I need the side wall for the rear body of a small multirotor. The body is two flat plates, 13 mm apart face to face, and your part stands on edge between them and ties them together in shear. When the tail rotors steer, they twist the body by 0.95 N m; the box is about 79 mm wide, which puts some 50 N along each wall.

Measure from the wall's front end. Both plates are 1.5 mm thick and have slots 1.6 mm wide and 11 mm long over their round ends, centred at 9, 59 and 109 mm. Posts leave room from −3 to 121 mm. A warm speed controller lies just inside the wall from 71 to 116 mm and wants some air. The wall must stand up by itself while the second plate is lowered on. Dry conditions. Quantity: 1,000 a year.

Shear of 50 N over three tabs is about 17 N each, so thin sheet will do. The 1.6 mm slots call for 1.5 mm stock, and I rout the wall from phenolic laminate as a flat strip of 118 x 13 mm.

Each long edge has three tabs, 10 mm long and 1.5 mm high, so they end flush with the plates' outer faces. The slots are only 9.4 mm long between their round ends. The tabs' corners therefore reach 0.3 mm into each end and bite slightly, which keeps the wall upright during assembly and takes out end play. The corners are rounded 0.4 mm to start easily. A 1 mm radius notch at each side of a tab's root lets the straight edge seat fully on the plate, where a round cutter would otherwise leave a fillet.

One vent of 20 x 5 mm at 84 mm faces the controller. It sits at mid-height, leaving 4 mm of wall above and below.

CAD program (FreeCAD, mm):

```python
"""Flank web."""

import math

import FreeCAD as App
import Part
from FreeCAD import Vector

T = 1.5  # every frame plate
GAP = 13  # between two plates: the standoffs' length
TAB, TAB_CORNER = 10, 0.4
RELIEF = 1  # radius of the notch at a tab's root
FLANK_WEB_LENGTH = 118
FLANK_WEB_TABS, FLANK_VENTS = (9, 59, 109), (84,)
WEB_WINDOW_SIZE = (20, 5)


def line(a, b):
    return Part.LineSegment(Vector(*a), Vector(*b)).toShape()


def arc(a, b, c):
    return Part.Arc(Vector(*a), Vector(*b), Vector(*c)).toShape()


def add_tabs(places, y, out):
    """Tabs on an edge, flush with the plate that they enter, rounded to lead in and relieved at the root."""
    tip = y + out * T
    shoulder = tip - out * TAB_CORNER
    inset = TAB_CORNER * (1 - math.sqrt(0.5))  # from the square corner to the middle of its arc
    edges = []
    start = 0
    for x in places:
        left, right = x - TAB / 2, x + TAB / 2
        edges += [
            line((start, y), (left - 2 * RELIEF, y)),
            arc((left - 2 * RELIEF, y), (left - RELIEF, y - out * RELIEF), (left, y)),
            line((left, y), (left, shoulder)),
            arc((left, shoulder), (left + inset, tip - out * inset), (left + TAB_CORNER, tip)),
            line((left + TAB_CORNER, tip), (right - TAB_CORNER, tip)),
            arc((right - TAB_CORNER, tip), (right - inset, tip - out * inset), (right, shoulder)),
            line((right, shoulder), (right, y)),
            arc((right, y), (right + RELIEF, y - out * RELIEF), (right + 2 * RELIEF, y)),
        ]
        start = right + 2 * RELIEF
    edges.append(line((start, y), (length, y)))
    return edges


def window(x, y, size):
    r = size[1] / 2
    left, right = x - size[0] / 2 + r, x + size[0] / 2 - r
    wire = Part.Wire([
        line((left, y - r), (right, y - r)),
        arc((right, y - r), (right + r, y), (right, y + r)),
        line((right, y + r), (left, y + r)),
        arc((left, y + r), (left - r, y), (left, y - r)),
    ])
    return Part.Face(wire).extrude(Vector(0, 0, T))


length = FLANK_WEB_LENGTH
tabs = FLANK_WEB_TABS
vents = FLANK_VENTS

edges = add_tabs(tabs, 0, -1)
edges.append(line((length, 0), (length, GAP)))
edges += add_tabs(tabs, GAP, 1)
edges.append(line((0, GAP), (0, 0)))

outline = Part.Wire(Part.sortEdges(edges)[0])
strip = Part.Face(outline).extrude(Vector(0, 0, T))
for x in vents:
    strip = strip.cut(window(x, GAP / 2, WEB_WINDOW_SIZE))

result = strip
Part.show(result)
```
